Wings of a small aircraft slide onto two carbon tubes. Wing and body are of bead foam that crushes at about 0.2 MPa, so a hard rib must face each side of the joint. This hand of rib serves twice: on the right wing, and on the body's left side. That makes 4,000 a year.

Datum: x forward along the chord, z up from it; the joint's face is flat.

- Outline: the wing's root section, x = 80 to 528, 32.5 mm above the chord and 21.7 below.
- Tubes at z = 0: 12 mm at x = 340 and 10 mm at x = 255. They bring 67 N of lift and must slide by hand.
- An M4 screw at x = 492, z = 8 pulls the joint together. On the wing it ends in a brass heat-set insert, 5.6 mm across its knurl and 6 long, for a 5 mm hole; on the body its head bears on the rib.
- A connector, 12 x 6 mm, passes at x = 223, z = -4. Its flange behind the rib takes two M2 screws 19 mm apart.
- Sunlight and field temperatures.

Sunlight, thin walls and 4,000 a year suit ASA, injection moulded. The plate is 2 mm thick, and everything that needs depth grows from its back, so the joint's face stays flat and the mould opens straight.

Collars lengthen the tubes' seats to 8 mm. The 67 N then presses with 67/(22 x 8) = 0.4 MPa, harmless to ASA but twice what the foam bears. Bores have 0.2 mm of play and a 0.6 mm lead-in, so a tube finds its way by hand.

The screw's boss has a 5 mm hole, 6 mm deep from behind, which leaves a 2 mm shoulder at the face. The screw draws the insert against that shoulder instead of out of the plastic. On the body the same boss simply carries the screw's head, so one mould serves both places.

Three long windows clear of the bosses save weight. The connector's screws are countersunk, so the two faces can close.

The model, in FreeCAD:

```python
"""Right rib."""

import math

import FreeCAD as App
import Part
from FreeCAD import Vector

ROOT = 200  # half the width between the wing joints
EDGE = 2  # half the trailing edge
WING_ROWS = [
    (ROOT, 528, 80, 32, 21, 27, 33, 0),
]
JOINERS = [(340, 12, 900), (255, 10, 800)]  # x, diameter, length
TUBE_PLAY = 0.2
RIB_LEAD_IN = 0.6
RIB, RIB_BOSS, COLLAR_OVER = 2, 8, 4  # plate, plate with boss, collar over the joiner's diameter
RIB_WINDOWS = [(162, 78, 8, 1), (297, 54, 22, 3), (415, 112, 28, 5)]  # x, length, height, z
LOCK_X, LOCK_Z, LOCK_BOSS_D, LOCK_HOLE = 492, 8, 10, 4.4
INSERT_D, INSERT_LONG = 5, 6  # M4 heat-set insert, drawn at its hole's size, without the 5.6 knurl that melts into the boss
LEAD_X = 223
GROOVE = 4
GROOVE_Z = -2
PLUG = (12, 14, 6)
PLUG_PLAY = 0.1
PLUG_SCREWS = 19
PLUG_Z = GROOVE_Z - GROOVE / 2

ALONG_Y = Vector(0, 1, 0)


def tan(degrees):
    return math.tan(math.radians(degrees))


def ordinate(t, height, crest, edge):
    """Height of the skin over the chord at the fraction t of it."""
    return height * math.sqrt(100 * t / crest) * (100 * (1 - t) / (100 - crest)) ** ((100 - crest) / crest / 2) + edge * t


def chord_height(x, nose, tail, washout):
    """Washout turns a section about its 30% line."""
    return (nose - 0.3 * (nose - tail) - x) * tan(washout)


def aerofoil(y, nose, tail, above, below, crest_above, crest_below, washout=0, edge=EDGE):
    """A reflexed section with a blunt, slightly crowned trailing edge."""

    def point(t, height):
        x = nose - t * (nose - tail)
        return Vector(x, y, chord_height(x, nose, tail, washout) + height)

    fractions = [(1 - math.cos(math.radians(9 * k))) / (1 - math.cos(math.radians(144))) for k in range(17)]
    top = [point(t, ordinate(t, above, crest_above, edge)) for t in fractions]
    bottom = [point(t, -ordinate(t, below, crest_below, edge)) for t in fractions]
    skin = Part.BSplineCurve()
    skin.interpolate(Points=top[::-1] + bottom[1:], Parameters=[float(k) for k in range(33)])
    back = Part.BSplineCurve()
    back.interpolate(Points=[bottom[-1], point(1, 0) - Vector(0.06 * edge, 0, 0), top[-1]], Parameters=[0.0, 1.0, 2.0])
    return Part.Wire([skin.toShape(), back.toShape()])


def slot(x, z, length, height):
    """A window through the plate."""
    r = height / 2
    a = length / 2 - r
    outline = [
        Part.LineSegment(Vector(x - a, 0, z + r), Vector(x + a, 0, z + r)),
        Part.Arc(Vector(x + a, 0, z + r), Vector(x + a + r, 0, z), Vector(x + a, 0, z - r)),
        Part.LineSegment(Vector(x + a, 0, z - r), Vector(x - a, 0, z - r)),
        Part.Arc(Vector(x - a, 0, z - r), Vector(x - a - r, 0, z), Vector(x - a, 0, z + r)),
    ]
    return Part.Face(Part.Wire([c.toShape() for c in outline])).extrude(Vector(0, RIB, 0))


def rib_bosses():
    """x, z, outside and bore of the joiners' collars and the wing screw's boss."""
    return [(x, 0, d + COLLAR_OVER, d + TUBE_PLAY) for x, d, _ in JOINERS] + [(LOCK_X, LOCK_Z, LOCK_BOSS_D, LOCK_HOLE)]


def plug_screws():
    return [LEAD_X + k * PLUG_SCREWS / 2 for k in (1, -1)]


def make_left_rib():
    """Its bosses point left: it faces the left wing, and the body's right side."""
    rib = Part.Face(aerofoil(0, *WING_ROWS[0][1:])).extrude(Vector(0, RIB, 0))
    for x, length, height, z in RIB_WINDOWS:
        rib = rib.cut(slot(x, z, length, height))

    width, height = PLUG[0] + 2 * PLUG_PLAY, PLUG[2] + 2 * PLUG_PLAY
    plug = Part.makeBox(width, RIB, height, Vector(LEAD_X - width / 2, 0, PLUG_Z - height / 2))
    plug = plug.makeFillet(1, [e for e in plug.Edges if e.BoundBox.YLength > RIB / 2])
    rib = rib.cut(plug)

    for x, z, outer, bore in rib_bosses():
        rise = RIB_BOSS - RIB
        boss = Part.makeCone(outer / 2, outer / 2 - rise * tan(1), rise, Vector(x, RIB, z), ALONG_Y)
        rib = rib.fuse(boss).removeSplitter()
        draft = (RIB_BOSS - RIB_LEAD_IN) * tan(0.6)
        lead_in = Part.makeCone(bore / 2 + RIB_LEAD_IN, bore / 2, RIB_LEAD_IN, Vector(x, 0, z), ALONG_Y)
        hole = Part.makeCone(bore / 2, bore / 2 + draft, RIB_BOSS - RIB_LEAD_IN, Vector(x, RIB_LEAD_IN, z), ALONG_Y)
        rib = rib.cut(lead_in).cut(hole)

    # the insert goes in from behind, and its screw draws it against the plate
    rib = rib.cut(Part.makeCylinder(INSERT_D / 2, INSERT_LONG, Vector(LOCK_X, RIB_BOSS, LOCK_Z), Vector(0, -1, 0)))

    for x in plug_screws():
        start = Vector(x, 0, PLUG_Z)
        rib = rib.cut(Part.makeCylinder(1.1, RIB, start, ALONG_Y))
        rib = rib.cut(Part.makeCone(2.3, 0, 2.3, start, ALONG_Y))  # ISO 10642 M2
    return rib


part = make_left_rib()

result = part.mirror(Vector(0, 0, 0), ALONG_Y)
Part.show(result)
```
